Under the thigh of a patient on a leg exerciser, one crosspiece joins the hip supports to the machine's rail. Two Ø16 tubes come from the hip side, 111.25 mm either side of the middle, and two Ø14 rods leave toward the rail, 50 mm either side. All four axes lie at one height, 24 mm above the bed. In the worst case each tube pushes with 790 N along its axis and brings a pitching moment of 62 N m. A thigh up to 190 mm wide passes over the middle, where 6 mm of padding will be laid. Make 200 a year, to be wiped clean.

The tubes push outside the rods, so the bar bends between them: 790 N × 61 mm = 48 N m. I mill it from 6061, 246.5 mm long, 24 mm high and 30 mm deep in the direction of the push.

The top is hollowed to a radius of 113 mm, down to the level of the rods' axes. That leaves 12 mm of height in the middle and a stress of 48,400 / 1,800 mm³ = 27 MPa. Beside the rods' bores it is some 33 MPa. Between each tube and its rod the pitching moment also twists the full section: 62,000 N mm / (0.22 × 24² × 30 mm³) = 16 MPa of shear. The hollow still keeps 3.6 mm of metal over the rods' sockets.

Strength is ample; the depth is there for the sockets. Each is 26 mm deep, so that the pitching moment passes over a long seat, and each stops 4 mm short of the opposite face. Tubes and rods enter from opposite sides. A 4 mm hole crosses every socket from below for a spring pin, drilled in a jig so that the holes match those in tubes and rods. Outline and rod seats come in one set-up.

The part in CadQuery (millimetres):

```python
"""Hip yoke. A bar about the rods' and tubes' axes, hollowed under the thigh; y is up and z runs toward the rail"""

import cadquery as cq

THIGH_Y = 106
BUSH_FLANGE_T = 1
LONG_BUSH = 7.5
TUBE_D = 16
CROSS_PIN_D = 4
HIP_ROD_Z = -8
FORK_W = 8
HIP_Y = THIGH_Y - HIP_ROD_Z
EYE_Y = HIP_Y + (FORK_W - LONG_BUSH) / 2 + BUSH_FLANGE_T
POST_W = 24
POST_NECK = 16
HIP_TUBE_Y = EYE_Y - POST_NECK + POST_W / 2
YOKE_T = 30
YOKE_H = 24
YOKE_R = 6
YOKE_SEAT = 26
SCOOP_R = 113
REACH_D = 14
REACH_Y = 50
LEAD_IN = 0.4
NEAR, FAR = -1, 1
SIDES = (NEAR, FAR)

scoop = cq.Workplane("XY").center(0, SCOOP_R).circle(SCOOP_R).extrude(YOKE_T)

yoke = (
    cq.Workplane("XY")
    .box(2 * HIP_TUBE_Y + POST_W, YOKE_H, YOKE_T, centered=(True, True, False))
    .edges("|Z")
    .fillet(YOKE_R)
    .cut(scoop)
    .faces(">Z")
    .workplane(origin=(0, 0, YOKE_T))
    .pushPoints([(s * REACH_Y, 0) for s in SIDES])
    .cskHole(REACH_D, REACH_D + 2 * LEAD_IN, 90, depth=YOKE_SEAT)
    .faces("<Z")
    .workplane(origin=(0, 0, 0))
    .pushPoints([(s * HIP_TUBE_Y, 0) for s in SIDES])
    .cskHole(TUBE_D, TUBE_D + 2 * LEAD_IN, 90, depth=YOKE_SEAT)
    .faces("<Y")
    .workplane(origin=(0, -YOKE_H / 2, YOKE_T / 2))
    .pushPoints([(s * y, 0) for y in (REACH_Y, HIP_TUBE_Y) for s in SIDES])
    .hole(CROSS_PIN_D)
)

result = yoke
```
